- Closes a canister of waste THF, acetonitrile and dilute acids, and carries its lines. Datum: centre of the canister's rim, z up.
- Rim: mouth 41 to 45.5 mm, neck 16 mm high.
- A screw ring presses the part down with up to 4 N m, must turn freely on it and stay captive. Its top is 4 mm thick with a 42.6 mm hole; its skirt reaches 22 mm below the top's underside. The part enters from below past 50 mm thread crests.
- A 43 × 3 mm FKM O-ring supplies spring; keep it dry, squeezed about 27% at most.
- Vertical ports from above: GL14 filter at (-9.5, 0), 19 mm collar, thread root 12.3 mm; NPT 1/8 barb at (14, 0), 6.9 mm engaged; 1/4-28 fittings at (3, ±13).
- Each fitting has a 52° nose, 3.8 mm at the tip, with its head 13.8 mm above the tip. A 3.175 mm capillary passes through.
- 10,000 a year.

THF and acids leave PTFE as the safe choice. It cannot be injected, so the core is turned from rod and its ports are milled and tapped from above.

A 0.5 mm lip, 49 mm across, seals on the rim and shields the O-ring on its 43.4 mm seat. The 0.8 mm slit behind the lip lets it rise and, on mouths under 43.4 mm, stops it at 0.8 / 3 = 27% squeeze.

The 49.5 mm flange passes the thread crests with 0.25 mm a side. Its top is 7.5 mm above the rim, 6.7 mm when squeezed, so the 22 mm skirt stays within the 16 mm neck. Above it, a 42 mm journal gives the ring 0.3 mm a side, and a ramped 43.4 mm bead snaps through to hold it.

The filter's collar gets a flat 19.5 mm counterbore. Under each 1/4-28 thread a 60° seat starts 9.65 mm deep. The nose's tip meets it at 10.7 mm, which keeps the head about 3 mm clear. A 3.4 mm hole passes the capillary.

The part in OpenSCAD (millimetres):

```openscad
// Core.

$fn = 96;
eps = 0.01;

GL_D = 14.2;
NPT_D = 9.9;  // the port is cut with a taper tap, and drawn plain at its mean diameter
UNF_D = 6.35;
RING_TOP = 4;
CORE_D = 42;
CORE_H = 26.5;
CORE_EDGE_R = 1;
BEAD_D = 43.4;
BEAD_LAND = 0.6;
BEAD_RAMP = 2;
FLANGE_D = 49.5;  // passes the crests of the ring's thread; the cap seals on necks from 16 high
FLANGE_T = 4;
END_PLAY = 0.3;
LIP_D = 49;  // the PTFE lip seals on the neck's rim and keeps the solvent from the O-ring
LIP_T = 0.5;
LIP_ROOT_D = 36.5;
LIP_LIFT = 0.8;
ORING_CORD = 3;
ORING_SEAT_D = 43.4;
FLANGE_Z = LIP_T + ORING_CORD;
JOURNAL_Z = FLANGE_Z + FLANGE_T;
BEAD_Z = JOURNAL_Z + END_PLAY + RING_TOP;
FILTER_AT = [-9.5, 0];
HOSE_AT = [14, 0];
TUBES_AT = [for (side = [-1, 1]) [3, side * 13]];
RECESS_D = 19.5;  // the filter seals on its floor
RECESS_DEPTH = 2;
GL_DEPTH = 13;
GL_DRILL = 12.5;  // clears the root of the filter's GL14 thread, 12.3
GL_LEAD = 0.4;
NPT_DEPTH = 13.8;  // at this depth the taper tap cuts to gauge
NPT_DRILL = 8.7;
NPT_DRILL_DEPTH = 16;
DRAIN_D = 5.5;
UNF_DEPTH = 8.1;
UNF_DRILL = 5.5;
UNF_DRILL_DEPTH = 9.5;
TUBE_HOLE = 3.4;
SEAT_D = 5;
SEAT_ANGLE = 60;
DRILL_POINT = 118;
POINT_SLOPE = 0.5 / tan(DRILL_POINT / 2);  // depth per mm of diameter
SEAT_SLOPE = 0.5 / tan(SEAT_ANGLE / 2);
SEAT_DEPTH = UNF_DRILL_DEPTH + (UNF_DRILL - SEAT_D) * POINT_SLOPE;

// A solid round the z axis, through steps of [diameter, z].
module turned(steps) {
    rotate_extrude()
        polygon([
            [0, steps[0][1]],
            for (s = steps) [s[0] / 2, s[1]],
            [0, steps[len(steps) - 1][1]]
        ]);
}

module filter_port() {
    turned([
        [GL_DRILL, -CORE_H - eps], [GL_DRILL, -GL_DEPTH], [GL_D, -GL_DEPTH],
        [GL_D, -RECESS_DEPTH - GL_LEAD], [GL_D + 2 * GL_LEAD, -RECESS_DEPTH],
        [RECESS_D, -RECESS_DEPTH], [RECESS_D, eps]
    ]);
}

module hose_port() {
    turned([
        [DRAIN_D, -CORE_H - eps],
        [DRAIN_D, -NPT_DRILL_DEPTH - (NPT_DRILL - DRAIN_D) * POINT_SLOPE],
        [NPT_DRILL, -NPT_DRILL_DEPTH], [NPT_DRILL, -NPT_DEPTH],
        [NPT_D, -NPT_DEPTH], [NPT_D, eps]
    ]);
}

module tube_port() {
    turned([
        [TUBE_HOLE, -CORE_H - eps],
        [TUBE_HOLE, -SEAT_DEPTH - (SEAT_D - TUBE_HOLE) * SEAT_SLOPE],
        [SEAT_D, -SEAT_DEPTH], [UNF_DRILL, -UNF_DRILL_DEPTH], [UNF_DRILL, -UNF_DEPTH],
        [UNF_D, -UNF_DEPTH], [UNF_D, eps]
    ]);
}

module core() {
    difference() {
        turned([
            [LIP_D, 0], [LIP_D, LIP_T],  // sealing lip
            [LIP_ROOT_D, LIP_T], [LIP_ROOT_D, LIP_T + LIP_LIFT],  // slit
            [ORING_SEAT_D, LIP_T + LIP_LIFT], [ORING_SEAT_D, FLANGE_Z],  // seat for the O-ring
            [FLANGE_D, FLANGE_Z], [FLANGE_D, JOURNAL_Z],  // flange
            [CORE_D, JOURNAL_Z], [CORE_D, BEAD_Z],  // journal for the ring
            [BEAD_D, BEAD_Z], [BEAD_D, BEAD_Z + BEAD_LAND],  // snap bead
            [CORE_D, BEAD_Z + BEAD_LAND + BEAD_RAMP],
            for (a = [0 : 5 : 90])  // rounded top edge
                [CORE_D - 2 * CORE_EDGE_R * (1 - cos(a)), CORE_H - CORE_EDGE_R * (1 - sin(a))]
        ]);
        translate([FILTER_AT[0], FILTER_AT[1], CORE_H]) filter_port();
        translate([HOSE_AT[0], HOSE_AT[1], CORE_H]) hose_port();
        for (at = TUBES_AT)
            translate([at[0], at[1], CORE_H]) tube_port();
    }
}

core();
```
